This manifold shares out the pump's oil on a hydraulic press brake: 36 L/min at 250 bar, with relief at 275. We build 150 a year.

Datum is the middle of its foot on the tank lid, x right, y back, z up. The lid has M10 threads at x ±56, y ±65. A stack of ISO 4401 NG6 valves stands on top, using P, A and T. The rigid pump pipe ends in a G1/2 coupling that seats at x 70, y -42, z 50.

Hoses: two feeds and two returns for the cylinders, G1/2, leaving upward; one G1 return to the filter, on the right; two G1/4 pilot lines from the valve's A port, one to each side; one G1/4 line forward to a pressure gauge. It sits in warm mineral oil mist.

Everything here is a matter of drillings that meet where they should and nowhere else. A sawn C45 block, 140 x 160 x 120, is milled all round and drilled from five sides.

Two galleries run across it at z 50. The 12 mm pressure gallery starts at the pump's port and passes under both feeds; the oil moves at 5.3 m/s. The 25 mm return gallery lies at y 35. An 8 mm cross drilling from the front joins the pressure gallery to valve port P and also serves the gauge. Another from the back joins T and is plugged. Their ends stay 10.8 apart.

The pilot gallery at z 85 passes between P and T, so it is only 8 mm there and leaves 2.9 mm of steel. A 10 mm bore would leave 1.9, so the wider half, which comes from the left, stops 3.5 mm short of port A.

The four M10 screws pass right through, with sunk heads.

The model, in CadQuery:

```python
"""Pressure block."""

import cadquery as cq

G14, G12, G1 = 13.16, 20.96, 33.25  # ISO 228 pipe threads
PIPE_DEEP = {G14: 12 + 3, G12: 14 + 3, G1: 18 + 3}
PIPE_BORE = {G12: 12, G1: 25}

VALVE_BLOCK, PRESSURE_BLOCK_HIGH = (140, 160), 120
NG6_BOLTS = [(-20.25, 15.5), (20.25, 16.25), (20.25, -16.25), (-20.25, -15.5)]  # ISO 4401 NG6
NG6_P = (1.25, -10.4)
NG6_A = (-7.55, 0)
NG6_T = (1.25, 10.4)
NG6_PORT = 7
NG6_TAPPED = 12.1  # M5
BLOCK_X, BLOCK_Y = VALVE_BLOCK[0] / 2, VALVE_BLOCK[1] / 2
MAIN_GALLERY = 50
PILOT_GALLERY = 85
OVERRUN = 5

MAIN_DRILLED = BLOCK_X + 43
FEED_DRILLED = PRESSURE_BLOCK_HIGH - MAIN_GALLERY
GAUGE_DRILLED = BLOCK_Y - abs(NG6_P[1]) + OVERRUN
PILOT_END = NG6_A[0] - NG6_PORT  # the gallery's step lies beside port A

top = cq.Workplane("XY", origin=(0, 0, PRESSURE_BLOCK_HIGH))
right = cq.Workplane("YZ", origin=(BLOCK_X, 0, 0))
left = cq.Workplane("ZY", origin=(-BLOCK_X, 0, 0))
front = cq.Workplane("XZ", origin=(0, -BLOCK_Y, 0))
back = cq.Workplane("ZX", origin=(0, BLOCK_Y, 0))

# A steel block with an NG6 face on top
pressure_block = (
    cq.Workplane("XY")
    .box(*VALVE_BLOCK, PRESSURE_BLOCK_HIGH, centered=(True, True, False))
    .copyWorkplane(top)
    .rarray(112, 130, 2, 2)
    .cboreHole(11, 18, 10)
    .pushPoints(NG6_BOLTS)
    .hole(5, NG6_TAPPED)
    .pushPoints([NG6_P, NG6_T])
    .hole(NG6_PORT, PRESSURE_BLOCK_HIGH - MAIN_GALLERY)
    .pushPoints([NG6_A])
    .hole(NG6_PORT, PRESSURE_BLOCK_HIGH - PILOT_GALLERY)
)

# Main galleries
pressure_block = (
    pressure_block.copyWorkplane(right)
    .pushPoints([(-42, MAIN_GALLERY)])
    .cboreHole(PIPE_BORE[G12], G12, PIPE_DEEP[G12], MAIN_DRILLED)
    .pushPoints([(35, MAIN_GALLERY)])
    .cboreHole(PIPE_BORE[G1], G1, PIPE_DEEP[G1], MAIN_DRILLED)
)

# Gauge port and main plug
pressure_block = (
    pressure_block.copyWorkplane(front)
    .pushPoints([(NG6_P[0], MAIN_GALLERY)])
    .cboreHole(8, G14, PIPE_DEEP[G14], GAUGE_DRILLED)
    .copyWorkplane(back)
    .pushPoints([(MAIN_GALLERY, NG6_T[0])])
    .cboreHole(8, G14, PIPE_DEEP[G14], GAUGE_DRILLED)
)

# Feed and back ports
pressure_block = (
    pressure_block.copyWorkplane(top)
    .rarray(70, 84, 2, 2)
    .cboreHole(PIPE_BORE[G12], G12, PIPE_DEEP[G12], FEED_DRILLED)
)

# Pilot ports
pressure_block = (
    pressure_block.copyWorkplane(left)
    .pushPoints([(PILOT_GALLERY, 0)])
    .cboreHole(10, G14, PIPE_DEEP[G14], BLOCK_X + PILOT_END)
    .copyWorkplane(right)
    .pushPoints([(0, PILOT_GALLERY)])
    .cboreHole(8, G14, PIPE_DEEP[G14], BLOCK_X - PILOT_END)
)

result = pressure_block
```
